Between a drone's battery and the flat plate below it, something must grip the pack and keep it off the screw heads. Coordinates are in mm from the frame's centre, tail toward +x.

- Screw heads, 5.7 across and 1.65 high, stand on the plate at (-24.3, ±12.3), (24.3, ±14.3) and (74.4, ±12.2).
- The plate has openings, mirrored about y = 0, that should stay open: (-16.5, 2.4), (-3, 2.4), (-16.5, 11.5); (-4, 9.3), (3, 1), (10, 9.3); (12, 2.4), (25, 2.4), (16.5, 10.8); and (31.5, 2.8), (48, 2.8), (50.8, 8.3), (28.5, 8.3). Corner radii are 1.
- A cable-tie slot runs along y = 0 from x = 50 to 64.
- The plate is 33.6 wide from x = -16 to 20 and at least 28 from there to x = 55.5.
- The battery weighs 250 g and presses with 23 N. Sideways it must not creep, so the pad is stuck to the plate by a self-adhesive back.
- Wet grass and sunlight are normal. Quantity: 1,500 a year.

Grip and weather resistance point to EPDM rubber, compression moulded with its flat back on the parting face. Die cutting from sheet would give the outline but not the ribbed top. The flat back takes double-sided tape of a grade made for EPDM, to which common adhesives hold poorly.

The pad is 2 mm thick, so the battery rides 0.35 mm above the 1.65 mm screw heads. Twelve lengthwise grooves, 1 wide and 0.5 deep at 2.4 pitch, leave ribs that resist sideways creep and let water run off.

The outline reaches from x = -15.5 to 55.5. It dips to y = 11 beside the middle screws, which leaves 0.45 mm to their heads, and the other screws lie beyond its ends. The windows repeat three of the plate's openings on each side; a notch in the front edge leaves the foremost one open but for a rim at most 0.8 mm wide. A notch in the tail, back to x = 49.5, keeps the cable-tie slot free.

CAD program (FreeCAD, mm):

```python
"""Battery pad."""

import math

import FreeCAD as App
import Part
from FreeCAD import Vector

TOP_WINDOWS = [[(-4, 9.3), (3, 1), (10, 9.3)], [(12, 2.4), (25, 2.4), (16.5, 10.8)],
               [(31.5, 2.8), (48, 2.8), (50.8, 8.3), (28.5, 8.3)]]
WINDOW_R = 1
PAD_T = 2  # keeps the battery off the screw heads
PAD_OUTLINE = [(-15.5, 2.4, 0.5), (-4.5, 2.4, 0.5), (-15.5, 10.5, 0.5), (-15.5, 15.8, 0.5), (19, 15.8, 1), (21.5, 11, 2),
               (27, 11, 2), (28, 11.8, 2), (53, 11, 1.5), (55.5, 7, 2), (55.5, 2, 0.5), (49.5, 2, 1.5)]
RIB_PITCH, RIB_GROOVE, RIB_DEPTH, RIB_COUNT = 2.4, 1, 0.5, 12


def mirrored(corners):
    return [(x, -y, *r) for x, y, *r in reversed(corners)]


def whole(half):
    return half + [c for c in mirrored(half) if c[1] != 0]


def profile(corners, radius=0):
    """A face with rounded corners."""
    points = [Vector(c[0], c[1], 0) for c in corners]
    radii = [c[2] if len(c) > 2 else radius for c in corners]
    arcs = []
    for i, (p, r) in enumerate(zip(points, radii)):
        to_last = (points[i - 1] - p).normalize()
        to_next = (points[(i + 1) % len(points)] - p).normalize()
        half_angle = to_last.getAngle(to_next) / 2
        setback = r / math.tan(half_angle)
        middle = p + (to_last + to_next).normalize() * (r / math.sin(half_angle) - r)
        arcs.append((p + to_last * setback, middle, p + to_next * setback))
    edges = []
    for i, (start, middle, end) in enumerate(arcs):
        edges.append(Part.LineSegment(arcs[i - 1][2], start).toShape())
        edges.append(Part.Arc(start, middle, end).toShape())
    return Part.Face(Part.Wire(edges))


def both_sides(windows, radius=0):
    return [profile(c, radius) for w in windows for c in (w, mirrored(w))]


pad = profile(whole(PAD_OUTLINE)).extrude(Vector(0, 0, PAD_T))
pad = pad.cut([w.extrude(Vector(0, 0, PAD_T)) for w in both_sides(TOP_WINDOWS, WINDOW_R)])

span = pad.BoundBox
grooves = []
for i in range(RIB_COUNT):
    y = (i - (RIB_COUNT - 1) / 2) * RIB_PITCH
    grooves.append(Part.makeBox(span.XLength + 2, RIB_GROOVE, RIB_DEPTH + 1,
                                Vector(span.XMin - 1, y - RIB_GROOVE / 2, PAD_T - RIB_DEPTH)))
pad = pad.cut(grooves)

result = pad
Part.show(result)
```
